On a mower deck a round tube, 30 mm outside with a 2.5 mm wall, runs across between two fore-and-aft channels. If one end of the deck hits a post, one channel is pushed fore-and-aft against the other with up to 1.9 kN. The corner between tube and channel must be braced.

- Datum: where the tube's front side meets the channel's inner face, at the height of the tube's axis.
- The channel's inner face is 163 mm from the machine's middle. It is 3 mm steel, and extends more than 100 mm forward of the tube. The tube is welded to it.
- A clamp strap covers the tube to 25 mm each side of the machine's middle.
- All these parts are mild steel.
- Wet grass lies on the deck and should not pack in.
- Two per machine, 500 a year.

Without a brace the tube bends hardest at the channel. With no bending at mid-span, 1.9 kN × 163 mm = 310 N m there, and on a modulus of 1,372 mm³ that is 226 MPa, almost yield for mild steel.

A flat gusset moves the critical section inward. It runs 90 mm along the tube, so the moment at its end is 1.9 kN × 73 mm = 139 N m, or 101 MPa. It still ends 48 mm short of the strap. Along the channel it runs 72 mm.

It is laser-cut from 4 mm S235 and welded along both legs, level with the tube's axis, so the force stays in its plane. The long side is cut off at a slant, leaving 14 mm at the tube end and 22 mm at the channel end. Those blunt ends give the weld somewhere to finish, and sharp tips would burn away.

One flat shape turned over serves both corners.

The gusset's inner corner is cut off at 45°, 8 mm along each leg. A square corner would land on the weld between tube and channel, and a 3 mm bead there would hold it about 1.5 mm off both. The cut leaves 82 mm to weld on the tube and 64 mm on the channel.

The part in CadQuery (millimetres):

```python
"""Channel gusset."""

import cadquery as cq

result = (
    cq.Workplane("XY")
    .workplane(offset=-2)
    .polyline([(8, 0), (0, 8), (0, 90), (14, 90), (72, 22), (72, 0)])  # the cut corner clears the weld between tube and channel
    .close()
    .extrude(4)
    .edges(cq.selectors.NearestToPointSelector((72, 22, 0)))
    .fillet(6)
)
```
